- Reaches under a microplate in an instrument's nest and carries it onto a small vehicle. 150 a year.
- Datum with the slide low: z = 0 is the top of the supporting neck, and -x points to the nest.
- Neck: x ±10, y 18 to 24, with M3 threads at (±6, 21).
- Plate: 127.76 mm long, centred at (-95.5, 0), its ends resting on a replaceable 134 x 61 x 1 mm pad centred at (-94, 0).
- The nest holds the plate at z = 8; a 9 mm lift must take it over a rim at z = 11. The deck is at z = -1.
- Passes a 72 mm opening and pins 69 mm apart, and is aligned between the pins from above.
- Drawn in, it stays within x -168 to 18.
- A 4.03 mm hand peg stands at (8, -26).
- 6.4 N may sag it under 1 mm, shared with rail play. With 1 kg aboard at full reach, 22 kg mm remain for this part before the vehicle tips about x = 8.
- Dew, 70% ethanol.

The plate has to be lifted from below through a low gap, so this is a flat blade, 182 x 64 x 3 mm. With the pad it passes 4 mm under the plate and lifts it 2 mm over the rim.

A width of 64 mm leaves 2.5 mm a side between the pins and 4 mm in the nest. The tip reaches 5.6 mm past the plate's far end.

Taken at the plate's middle, 6.4 N acts 85.5 mm from the neck's edge. With I = 64 x 3³/12 = 144 mm⁴ the tip bends about 0.3 mm. At 2 mm thick it would bend 1.0 mm and leave nothing for rail play. The plate's resting on its ends and the neck's off-centre grip add some sag, to be tested.

I mill it from 6061-T6, then tumble it. It weighs 94 g, which is 94 g x 82 mm = 7.7 kg mm about the tipping line. Steel would take all 22.

The 3.4 mm screw holes let the blade swing into line before tightening. Three more under the pad let a rod push a worn one off. The peg is pressed into a 4 mm hole.

The part in OpenSCAD (millimetres):

```openscad
// Spatula.

$fn = 96;

SLOT_Y = 21;
M3_CLEAR = 3.4;
PIN_D = 4;
SPATULA_T = 3;
SPATULA_W = 64;
SPATULA_R = 3;
SPATULA_TIP = -165;
SPATULA_TAIL = 17;
PAD_HOLES = [[-96, 27], [-80, 27], [-35, 27]];  // for pushing a worn pad off
PAD_HOLE_D = 3.4;
PEG_AT = [8, -26];
NECK_PITCH = 12;
NECK_HOLES = [for (i = [-1, 1]) [i * NECK_PITCH / 2, SLOT_Y]];

eps = 0.01;

module hole(at, d) {
    translate([at[0], at[1], -eps])
        cylinder(d = d, h = SPATULA_T + 2 * eps);
}

module spatula() {
    difference() {
        linear_extrude(SPATULA_T)
            translate([(SPATULA_TIP + SPATULA_TAIL) / 2, 0])
                offset(r = SPATULA_R)
                    square([SPATULA_TAIL - SPATULA_TIP - 2 * SPATULA_R,
                            SPATULA_W - 2 * SPATULA_R], center = true);
        for (p = PAD_HOLES)
            hole(p, PAD_HOLE_D);
        hole(PEG_AT, PIN_D);
        for (p = NECK_HOLES)  // their play lets the blade be lined up between the pins
            hole(p, M3_CLEAR);
    }
}

spatula();
```
